Please design the link between shoulder and elbow of a 50 kg robot. Datum: the shoulder axis, at the shoulder reducer's output face; "out" is away from that reducer.

- Shoulder output: Ø245, with eighteen M10 on Ø218 and six M16 on Ø140.
- Elbow output: axis 870 mm up and parallel, face 120 out, Ø179, with twelve M12 and six M10 on Ø154.
- Gas spring, 8 kN: its eye, 44 wide, is centred 560 up and 118 out, on a pin with a Ø126 flange outside and a Ø24 tip inside. The Ø84 spring lies along the link below it and swings.
- Stop pins, pressed in, facing the reducers: Ø50, 208 up; Ø32, 146 from the elbow axis, below and ahead.
- Home pins, Ø8, slid into reamed holes from the reducers' side: one 178 up and 54 ahead, one 136 straight below the elbow axis.

Peak torque is 7,400 N·m at the shoulder and 3,300 at the elbow. Our mills can't take a piece over a metre. 1,500 a year.

The link must step 120 mm outward on its way up and still leave room for the spring. A cored sand casting in ductile iron can follow that curve in one piece.

Its section is a full oval, hollow at both ends, with walls of 12 to 20 mm near the elbow, cut down to 7 under the core hole's cover. In between, the spring lies in a pocket in the outer side. The floor there is about 52 mm thick and 207 wide, so the shoulder's peak bends it to 7.4 million / (52 × 207² / 6) = 20 MPa. The spring's pin is held on both sides of the eye, by a flange seat and a bored wall. A rib ties the large stop pin's boss to both edges.

The lower hollow starts 156 mm up, which leaves 11 mm of iron to the Ø290 recess round the shoulder seat. Started at 146, it would come within 1.4 mm of the recess, and a sand core can shift by more than that.

The core leaves through two Ø48 holes, which covers close. At 1.1 m the piece is too long for your mills, and a router is too light for iron, so it goes out to a shop with a larger machining centre. Both reducer seats are then jig-ground in one holding, which sets the length and keeps the axes parallel. The middle of each seat is sunk 1 mm, so it bears round the screws.

CAD program (build123d, mm):

```python
"""Lower arm. The origin is on the shoulder axis, 10 mm from the brief's datum towards the reducer, whose output face is at y = -10.
Out is -y, up is +z and ahead is +x."""

import math
from bisect import bisect
from collections import namedtuple
from functools import cache
from itertools import accumulate
from build123d import *

MIDDLE = [(0, 0)]
Seat = namedtuple("Seat", "d top floor at cored fit", defaults=(MIDDLE, 0, False))  # round recess; a fit has a lead-in
Pad = namedtuple("Pad", "w h top floor at r", defaults=(MIDDLE, 11))  # flat or pocket with round corners
Drilled = namedtuple("Drilled", "d top floor at", defaults=(MIDDLE,))
Reamed = namedtuple("Reamed", "d top floor at", defaults=(MIDDLE,))
Tapped = namedtuple("Tapped", "d top floor at pitch", defaults=(MIDDLE, None))
Countersunk = namedtuple("Countersunk", "d top floor at head")
Groove = namedtuple("Groove", "inner outer top floor at", defaults=(MIDDLE,))  # undercut ring; inner 0: in a bore
Spigot = namedtuple("Spigot", "inner outer top floor at", defaults=(MIDDLE,))  # the ring cut away round a pilot, which has a lead-in
Stop = namedtuple("Stop", "d depth stand")  # plain pin that bottoms in its seat
PITCH = {3: 0.5, 4: 0.7, 5: 0.8, 6: 1, 8: 1.25, 10: 1.5, 12: 1.75, 16: 2, 20: 2.5}
LEAD_IN = 0.5
STOCK = 3
DRAFT = 2


def polar(r, angle, at=(0, 0)):
    return at[0] + r * math.cos(math.radians(angle)), at[1] + r * math.sin(math.radians(angle))


def circle_of(count, d, start=0, at=(0, 0)):
    return [polar(d / 2, start + 360 * k / count, at) for k in range(count)]


def about(at, points):
    return [(at[0] + p[0], at[1] + p[1], *p[2:]) for p in points]


LOWER_ARM = 870
ELBOW = (0, LOWER_ARM)
HOME_D = 8
SMALL_STOP, LARGE_STOP = Stop(32, 42, 36), Stop(50, 56, 46)
L_OUT_Y = -10
L_OUTER_BOLTS = (18, 218, 10)
L_INNER_BOLTS = (6, 140, 30)
BALANCER_TOP = (0, 560)
L_STOP_R = 208
L_HOME = (54, 178)
U_OUT_Y = -130
U_OUT_PILOT = 179
U_ARM_BOLTS = circle_of(18, 154)
U_SMALL_BOLTS, U_LARGE_BOLTS = U_ARM_BOLTS[::3], U_ARM_BOLTS[1::3] + U_ARM_BOLTS[2::3]
ARM_ROWS = [(10, -72, -10, -118, 120), (100, -80, 2, -116, 122), (200, -80, 18, -102, 118), (300, -92, 16, -93, 114), (400, -128, -2, -93, 112),
            (480, -166, -30, -96, 111), (560, -180, -68, -100, 112), (640, -186, -116, -102, 114), (720, -186, -117, -102, 114), (790, -182, -119, -101, 108),
            (862, -170, -127, -95, 95)]
ARM_ROOM = [(156, -66, -6, -92, 102), (200, -68, 5, -88, 104), (300, -68, 3, -80, 100), (380, -68, -12, -78, 96), (440, -68, -34, -66, 82)]  # starts 11 clear of the recess round the shoulder seat
ARM_UPPER_ROOM = [(640, -171, -131, -82, 94), (685, -174, -130, -88, 100), (730, -173, -131, -86, 98)]
ARM_FULLNESS = 3.6
LOWER_HUB, UPPER_HUB = (262, -48, -5), (212, -160, -125)  # diameter, outer and inner face
CORE_HOLES = [("+Y", (6, 286), 10), ("-Y", (6, 686), -181)]
CORE_HOLE_D, CORE_COVER_D, CORE_COVER_BOLTS = 48, 88, (4, 72, 45)
HUB_COVER_D, HUB_COVER_BOLTS, COVER_T = 184, (3, 150, 0), 3
U_STOP_R, U_STOP_AT, U_HOME = 146, -56.5, [(0, -136)]
U_STOP_PIN, L_STOP_PIN, U_STOP_Y, L_STOP_Y = polar(U_STOP_R, U_STOP_AT, ELBOW), (0, L_STOP_R), -122, 15
ARM_PANEL = (44, 86, 22, [(-34, 305)])  # sunk oval in the outer face
PIN_SEAT_Y = -172
PIN_WALL_Y = -104
PIN_BOLTS = [polar(52, a) for a in (25, 68, 112, 155)]
BALANCER_POCKET = [(0, -24), (54, -6), (98, -113), (220, -113), (220, -410), (-220, -410), (-220, -76), (-83, -76), (-54, -6)]
EYE_POCKET = [(54, -6), (24, 34, 20), (-24, 34, 20), (-54, -6), (0, -60)]
ARM_SEATS = [Seat(245, LOWER_HUB[2], L_OUT_Y, fit=True), Seat(U_OUT_PILOT, UPPER_HUB[2], U_OUT_Y, [ELBOW], fit=True)]  # for the two reducers
SEAT_RELIEF = 100  # their middles are sunk, so that they bear round the screws
ARM_CUTS = {
    "+Y": [Seat(290, 19, LOWER_HUB[2]), Seat(220, -112, UPPER_HUB[2], [ELBOW]), *ARM_SEATS,
           *[Seat(SEAT_RELIEF, f.floor, f.floor - 1, f.at) for f in ARM_SEATS], Seat(130, 22, L_STOP_Y, [L_STOP_PIN]), Seat(58, -112, U_STOP_Y, [U_STOP_PIN]),
           Seat(CORE_COVER_D + 2, 22, 10, [CORE_HOLES[0][1]], 40), Seat(LARGE_STOP.d, L_STOP_Y, L_STOP_Y - LARGE_STOP.depth, [L_STOP_PIN], fit=True),
           Seat(SMALL_STOP.d, U_STOP_Y, U_STOP_Y - SMALL_STOP.depth, [U_STOP_PIN], fit=True),
           Reamed(HOME_D, 17, 2, [L_HOME]), Reamed(HOME_D, -116, -127, about(ELBOW, U_HOME)),
           Tapped(6, 10, -2, circle_of(*CORE_COVER_BOLTS, CORE_HOLES[0][1]))],
    "-Y": [Seat(250, LOWER_HUB[1] - STOCK, LOWER_HUB[1]), Seat(HUB_COVER_D + 2, LOWER_HUB[1], LOWER_HUB[1] + COVER_T),
           Seat(198, UPPER_HUB[1] - STOCK, UPPER_HUB[1], [ELBOW]), Seat(126, -188, PIN_SEAT_Y, [BALANCER_TOP], fit=True),
           Seat(CORE_COVER_D + 2, -188, -181, [CORE_HOLES[1][1]], 40), Seat(24, PIN_WALL_Y - 1, PIN_WALL_Y + 18, [BALANCER_TOP]),
           Seat(26, -45, -28, circle_of(*L_INNER_BOLTS)), Seat(18, -48, -33, circle_of(*L_OUTER_BOLTS)),
           Seat(20, -160, -143, about(ELBOW, U_LARGE_BOLTS)), Seat(18, -160, -144, about(ELBOW, U_SMALL_BOLTS)),
           Drilled(17.5, -28, L_OUT_Y + 1, circle_of(*L_INNER_BOLTS)), Drilled(11, -33, L_OUT_Y + 1, circle_of(*L_OUTER_BOLTS)),
           Drilled(13.5, -143, U_OUT_Y + 1, about(ELBOW, U_LARGE_BOLTS)), Drilled(11, -144, U_OUT_Y + 1, about(ELBOW, U_SMALL_BOLTS)),
           Tapped(8, PIN_SEAT_Y, PIN_SEAT_Y + 18, about(BALANCER_TOP, PIN_BOLTS)), Tapped(6, -45, -33, circle_of(*HUB_COVER_BOLTS)),
           Tapped(6, -181, -169, circle_of(*CORE_COVER_BOLTS, CORE_HOLES[1][1]))]}


def spot(side, at, level):
    """The point at that level of a side's axis."""
    k = "XYZ".index(side[-1])
    return Vector(*at[:k], level, *at[k:])


def way(side):
    return spot(side, (0, 0), -1 if side[0] == "-" else 1)


def facing(side, level=0, at=(0, 0)):
    """A place whose z axis points to that side."""
    return Location(Plane(spot(side, at, level), x_dir=(0, 1, 0) if side[1] == "X" else (1, 0, 0), z_dir=way(side)))


def across(axis, level=0):
    return {"X": Plane.YZ.offset(level), "Y": Plane.XZ.offset(-level), "Z": Plane.XY.offset(level)}[axis]


def outline(points, plane=Plane.XY):
    """A polygon; a third number rounds that corner."""
    with BuildSketch(plane) as sketch:
        Polygon(*[p[:2] for p in points], align=None)
        for p in points:
            if len(p) > 2:
                fillet(sketch.vertices().sort_by_distance((*p[:2], 0))[0], p[2])
    return sketch.sketch


def discs(d, at=MIDDLE, plane=Plane.XY, bore=0):
    with BuildSketch(plane) as sketch:
        with Locations(*at):
            Circle(d / 2)
            if bore:
                Circle(bore / 2, mode=Mode.SUBTRACT)
    return sketch.sketch


def panels(w, h, r=0, at=MIDDLE, plane=Plane.XY):
    with BuildSketch(plane) as sketch:
        with Locations(*at):
            if 2 * r == min(w, h):
                SlotOverall(max(w, h), 2 * r, rotation=90 * (h > w))
            elif r:
                RectangleRounded(w, h, r)
            else:
                Rectangle(w, h)
    return sketch.sketch


def pitch_of(thread):
    return thread.pitch or PITCH[thread.d]


def edge_ring(r, size):
    """What a chamfer takes off the end of a pilot."""
    with BuildPart() as part:
        revolve(outline([(r - size, 0), (r + size, 0), (r + size, -2 * size)], Plane.XZ), Axis.Z)
    return part.part


def machine(cuts):
    """Cuts a table of features into the part that is being built."""
    for side, features in cuts.items():
        down = -way(side)
        for f in features:
            mouth, depth = across(side[1], f.top), abs(f.top - f.floor)
            if isinstance(f, Pad):
                shape = panels(f.w, f.h, f.r, f.at, mouth)
            elif isinstance(f, (Groove, Spigot)):
                shape = discs(f.outer, f.at, mouth, f.inner)
            else:
                shape = discs(f.d, f.at, mouth)
            extrude(shape, depth, dir=down, mode=Mode.SUBTRACT)
            if isinstance(f, Tapped):
                extrude(discs(f.d - pitch_of(f), f.at, mouth), depth + 2 * pitch_of(f), dir=down, mode=Mode.SUBTRACT)
            if isinstance(f, Countersunk) or isinstance(f, Seat) and f.fit:
                edge = LEAD_IN if isinstance(f, Seat) else (f.head - f.d) / 2
                with Locations(*[facing(side, f.top, at) for at in f.at]):
                    Cone(f.d / 2 - LEAD_IN, f.d / 2 + edge, edge + LEAD_IN, align=(Align.CENTER, Align.CENTER, Align.MAX), mode=Mode.SUBTRACT)
            if isinstance(f, Spigot):
                with Locations(*[facing(side, f.top, at) for at in f.at]):
                    add(edge_ring(f.inner / 2, 2 * LEAD_IN), mode=Mode.SUBTRACT)


def arm_section(z, y0, y1, x0, x1):
    """A full oval across the lower arm; both halves lean in from the parting at x = 0."""
    y, half, power, edges = (y0 + y1) / 2, (y1 - y0) / 2, 2 / ARM_FULLNESS, []
    for reach in (x1, x0):
        lean = math.tan(math.radians(DRAFT)) * abs(reach)
        turns = [k * math.pi / 400 for k in range(401)]
        rise = [math.sin(t) ** power if 0 < k < 400 else 0 for k, t in enumerate(turns)]
        fine = [Vector(reach * r, y + (half - lean * r) * math.copysign(abs(math.cos(t)) ** power, math.cos(t)), z) for t, r in zip(turns, rise)]
        run = [0, *accumulate((b - a).length for a, b in zip(fine, fine[1:]))]
        spots = [(bisect(run, run[-1] * k / 12) - 1, run[-1] * k / 12) for k in range(1, 12)]
        points = [fine[0], *(fine[i] + (fine[i + 1] - fine[i]) * ((s - run[i]) / (run[i + 1] - run[i])) for i, s in spots), fine[-1]]
        ends = [Vector(sign * reach, -lean, 0).normalized() * (run[-1] / 12) for sign in (1, -1)]
        edges.append(Edge.make_spline(points, ends, parameters=list(range(13)), scale=False))
    return Face(Wire(edges))


def arm_sections(rows, count):
    """Sections at even steps, on curves that pass through the rows and never overshoot them."""
    rates = [[(v - u) / (b[0] - a[0]) for u, v in zip(a, b)] for a, b in zip(rows, rows[1:])]
    slopes = [rates[0], *([2 * p * q / (p + q) if p * q > 0 else 0 for p, q in zip(a, b)] for a, b in zip(rates, rates[1:])), rates[-1]]
    sections = []
    for i in range(count):
        z = rows[0][0] + (rows[-1][0] - rows[0][0]) * i / (count - 1)
        k = min(bisect([r[0] for r in rows], z), len(rows) - 1) - 1
        h = rows[k + 1][0] - rows[k][0]
        t = (z - rows[k][0]) / h
        sections.append(arm_section(*[(1 + 2 * t) * (1 - t) ** 2 * a + t * (1 - t) ** 2 * h * p + t * t * (3 - 2 * t) * b + t * t * (t - 1) * h * q
                                      for a, b, p, q in zip(rows[k], rows[k + 1], slopes[k], slopes[k + 1])]))
    return sections


@cache
def lower_arm_skin():
    with BuildPart() as part:
        loft(arm_sections(ARM_ROWS, 22))
        extrude(discs(142, [BALANCER_TOP], across("Y", -184)), -64)
        extrude(discs(54, [U_STOP_PIN], across("Y", U_STOP_Y + STOCK)), 34)
        for at, (d, outer, inner) in (((0, 0), LOWER_HUB), (ELBOW, UPPER_HUB)):
            extrude(discs(d, [at], across("Y", outer - STOCK)), outer - inner - 2 * STOCK)
            with Locations(facing("-Y", outer - STOCK, at)):
                Cone(d / 2 - 6, d / 2 + 14, 40, align=(Align.CENTER, Align.CENTER, Align.MIN), mode=Mode.SUBTRACT)
        extrude(outline(about(BALANCER_TOP, BALANCER_POCKET), across("Y", -82)), 120, mode=Mode.SUBTRACT)
        extrude(panels(*ARM_PANEL, across("Y", -80)), 10, mode=Mode.SUBTRACT)
        extrude(outline(about(BALANCER_TOP, EYE_POCKET), across("Y", PIN_WALL_Y)), 100, mode=Mode.SUBTRACT)
    return part.part


@cache
def lower_arm_hollow():
    with BuildPart() as part:
        loft(arm_sections(ARM_ROOM, 9))
        loft(arm_sections(ARM_UPPER_ROOM, 4))
        extrude(discs(76, [L_STOP_PIN], across("Y", -50)), -70, mode=Mode.SUBTRACT)
        extrude(panels(240, 14, 0, [L_STOP_PIN], across("Y", -44)), -64, mode=Mode.SUBTRACT)  # rib that ties the boss to both edges
        extrude(discs(24, [L_HOME], across("Y", -8)), -30, mode=Mode.SUBTRACT)
        extrude(discs(60, [U_STOP_PIN], across("Y", -190)), -80, mode=Mode.SUBTRACT)
        for side, at, y in CORE_HOLES:
            out = way(side)
            extrude(discs(20, circle_of(*CORE_COVER_BOLTS, at), across("Y", y - 18 * out.Y)), 30, dir=out, mode=Mode.SUBTRACT)
            extrude(discs(CORE_HOLE_D, [at], across("Y", y - 30 * out.Y)), 80, dir=out)
    return part.part


skin = lower_arm_skin()
hollow = lower_arm_hollow()
cuts = ARM_CUTS
holes = None

with BuildPart() as part:
    add(skin)
    if hollow:
        add(hollow, mode=Mode.SUBTRACT)
    machine(cuts)
    machine(holes or {})

result = part.part
```
